One gear in a robot's elbow turns the hollow shaft that bends the wrist. It must come off toward the motor side without disturbing the shaft.

Take the motor-side face of its mating idler as zero, positive toward the wrist. The idler has 48 teeth, module 2, 20°, a face from 0 to 16, and an axis 90 mm away. The shaft is 30 mm, starts at 1.3, and has a seat for a key 8 × 5 × 18 from 7 to 25 and a small dimple at 25, a quarter turn round from the key. A 28 mm thrust bearing lies against the shaft's end, from −4.5 to 1.3. A ball bearing's inner ring, 38 mm across, stops you at 32, and a coupling at −5. The bearing's seal and outer ring turn separately from the shaft.

Peak torque on the shaft is 28.4 N m, at up to 3,030 rpm, reversing all day in grease. We build 1,000 robots a year, with one such gear in each.

A centre distance of 90 with a 48-tooth idler gives 42 teeth. They are 18 mm wide and overlap the idler by 1 mm at each side. The tooth force is 28.4 / 0.042 = 676 N, only about 53 MPa at the root. Hardening the 42CrMo4 is for wear at constant reversal.

Teeth alone would leave no room for a set screw, so a 44 mm hub carries on to a total length of 33 and meets the bearing's inner ring. A flat 44 mm end would reach 3 mm past that ring all round and could rub on the bearing's seal, so the last 1 mm of the hub is turned down to 37 mm, which stays 0.5 mm inside the ring's edge. An M6 screw in the hub, 26 mm from the toothed end, drops its point into the shaft's dimple and fixes the gear lengthwise. The key takes the torque, and 4.8 mm of hub remains over its keyway. At the turned-down end only 1.3 mm remains, but that lies 6 mm past the key and carries no torque.

The 30 mm bore runs right through, so it also clears the thrust bearing at the shaft's end. The keyway is broached from end to end. The blank is turned and hobbed first, and the bore is ground after hardening, with small lead-ins at both mouths.

The model, in CadQuery:

```python
"""Bend wheel. Its toothed end is at z = 0, which is -1 in the brief; z points toward the wrist."""

import math
import cadquery as cq

MODULE, BACKLASH = 2, 0.12
ELBOW_TEETH = (34, 42)
PINION_WIDE = 18
J5_SHAFT = (30, 20, 261.3, 1028.7)  # outside, bore, from, to; the brief's zero is at 260 here
teeth, wide, hub_d, length, bore, screw_z = ELBOW_TEETH[1], PINION_WIDE, 44, 33, J5_SHAFT[0], 26
HUB_END = (37, 1)  # diameter, length; it meets the bearing's inner ring, 38 across, and clears the seal
KEY = (8, 5, 18, 3)  # DIN 6885-3: width, height, length, depth in the shaft


def polar(r, angle):
    return r * math.cos(math.radians(angle)), r * math.sin(math.radians(angle))


def half_tooth(teeth, r):
    """Half the angle that an involute tooth of 20 degrees spans at radius r."""
    pitch_r, pressure = MODULE * teeth / 2, math.radians(20)
    there = math.acos(min(pitch_r * math.cos(pressure) / r, 1))
    return math.degrees((math.pi * MODULE / 2 - BACKLASH) / (2 * pitch_r) + math.tan(pressure) - pressure - math.tan(there) + there)


def toothed(teeth):
    radii = [MODULE * (teeth / 2 + k) for k in (-1.25, 0.25, 1)]
    flank = [(r, half_tooth(teeth, r)) for r in radii]
    sketch = cq.Workplane("XY")
    for k in range(teeth):
        a = k * 360 / teeth
        rising, falling = ([polar(r, a + s * half) for r, half in flank] for s in (-1, 1))
        sketch = sketch.lineTo(*rising[0]) if k else sketch.moveTo(*rising[0])
        sketch = (
            sketch.threePointArc(rising[1], rising[2])
            .lineTo(*falling[2])
            .threePointArc(falling[1], falling[0])
        )
    return sketch.close()


KEYWAY = (KEY[0], 17.2)
SET_SCREW = 6
LEAD_IN = 0.5

gear = (
    toothed(teeth)
    .extrude(wide)
    .faces(">Z")
    .workplane()
    .circle(hub_d / 2)
    .extrude(length - HUB_END[1] - wide)
    .faces(">Z")
    .workplane()
    .circle(HUB_END[0] / 2)
    .extrude(HUB_END[1])
)

# bore with a lead-in at each mouth
bore_cut = (
    cq.Workplane("XZ")
    .polyline([
        (0, 0),
        (bore / 2 + LEAD_IN, 0),
        (bore / 2, LEAD_IN),
        (bore / 2, length - LEAD_IN),
        (bore / 2 + LEAD_IN, length),
        (0, length),
    ])
    .close()
    .revolve(360, (0, 0, 0), (0, 1, 0))
)
keyway = cq.Workplane("XY").box(KEYWAY[1], KEYWAY[0], length, centered=(False, True, False))
set_screw = cq.Workplane("XZ").center(0, screw_z).circle(SET_SCREW / 2).extrude(-40)

result = gear.cut(bore_cut).cut(keyway).cut(set_screw)
```
